Each leg of a walking exoskeleton swings sideways about a shaft that runs fore and aft behind the wearer. Design the housing for that shaft. The datum is the shaft's axis, with z = 0 at the front end.

The shaft runs in two sealed ball bearings, 25 x 47 x 12 mm, at z = 0 to 12 and z = 32 to 44. Their inner rings are pressed on the shaft, so the outer rings must slide in. The shaft's 76 mm flange turns 0.5 mm behind z = 44. A hardened pin, 8 m6 x 20, must stand 7 mm out of the rear face, 31 mm below the axis. It runs in a slot of the flange and limits the swing.

Above is a flat beam, its underside 35 mm over the axis. Four M5 screws come down through it at z = 9 and 35, 7 mm either side of the axis, and reach 7.5 mm below that underside. Expect 450 N upward, which comes up the leg 187 mm ahead of the housing's middle, and 107 N m fore and aft from the hip's drive, which can add to it. Expect sweat and some rain. We build 20 a year.

450 N at 187 mm is 84 N m, and with the drive's 107 N m that makes 191 N m. Across bearings 32 mm apart it is 6 kN on each, about their static rating, which bearings that only swing to and fro can take at a peak. The same moment pulls 3.7 kN on each screw. I choose 7075 so that short threads hold that, and anodise it against sweat.

It is a turned drum, 76 mm across to match the flange and 44 mm long. The bearing seats are bored to 47.01 mm so that the outer rings slide. They and the pin's hole are masked from the anodising, which would narrow them by about 0.01 mm. The bare seats are greased before the rings go in, to keep the sweat out. Between the seats the bore narrows to 42 mm, which leaves a 2.5 mm shoulder for each ring.

One milled flat, 35 mm above the axis, meets the beam. Over the seats 11.5 mm of metal remains, so the M5 threads are 8.5 mm deep with core holes of 10 mm. They stop about 2 mm short of the bore.

The pin's hole is reamed to 7.97 mm for a press fit and is 14 mm deep, for 13 mm of pin. At 31 mm from the axis it keeps 3.5 mm of wall to the bearing seat and 3 mm to the outside.

The part in CadQuery (millimetres):

```python
"""Roll housing."""

import cadquery as cq

PIN_SEAT = {3: 2.99, 4: 3.98, 8: 7.97}
ROLL_BEARING = (25, 47, 12, 32)
ROLL_SEAT = ROLL_BEARING[1] + 0.01
DRUM_D = 76
DRUM_L = 44
DRUM_FLAT = 35
HIP_INDEX = 7  # the screws stand this far either side of the axis
DRUM_SCREWS = [(x, z) for x in (-HIP_INDEX, HIP_INDEX) for z in (9, 35)]
ROLL_STOP_R = 31
ROLL_PIN_D = 8
ROLL_PIN_IN = 13
PITCH = {2: 0.4, 2.5: 0.45, 3: 0.5, 4: 0.7, 5: 0.8, 6: 1, 10: 1.5}
LEAD_IN = 0.4


def tap(body, plane, places, d, depth, core=None):
    """A blind thread; its core hole is as deep as core says, or else three pitches deeper than the thread."""
    holes = plane.pushPoints(places)
    thread = holes.circle(d / 2).extrude(depth, combine=False)
    bore = holes.circle((d - PITCH[d]) / 2).extrude(core or depth + 3 * PITCH[d], combine=False)
    return body.cut(thread).cut(bore)


drum = (
    cq.Workplane("XY")
    .circle(DRUM_D / 2)
    .extrude(DRUM_L)
    .edges("%CIRCLE")
    .chamfer(1)
    .faces(">Z")
    .workplane()
    .hole(42)
    .faces(">Z")
    .workplane()
    .hole(ROLL_SEAT, ROLL_BEARING[2])
    .faces("<Z")
    .workplane()
    .hole(ROLL_SEAT, ROLL_BEARING[2])
)
drum = drum.edges(cq.selectors.RadiusNthSelector(0)).chamfer(LEAD_IN)
drum = drum.faces("<Z or >Z").edges(cq.selectors.RadiusNthSelector(0)).chamfer(LEAD_IN)

drum = drum.cut(
    cq.Workplane("XY")
    .box(2 * DRUM_D, DRUM_D - DRUM_FLAT, DRUM_L, centered=(True, False, False))
    .translate((0, DRUM_FLAT, 0))
)
drum = tap(drum, cq.Workplane("XZ", origin=(0, DRUM_FLAT, 0)), DRUM_SCREWS, 5, 8.5, 10)
drum = drum.cut(
    cq.Workplane("XY", origin=(0, -ROLL_STOP_R, DRUM_L))
    .circle(PIN_SEAT[ROLL_PIN_D] / 2)
    .extrude(-(ROLL_PIN_IN + 1))
)

result = drum
```
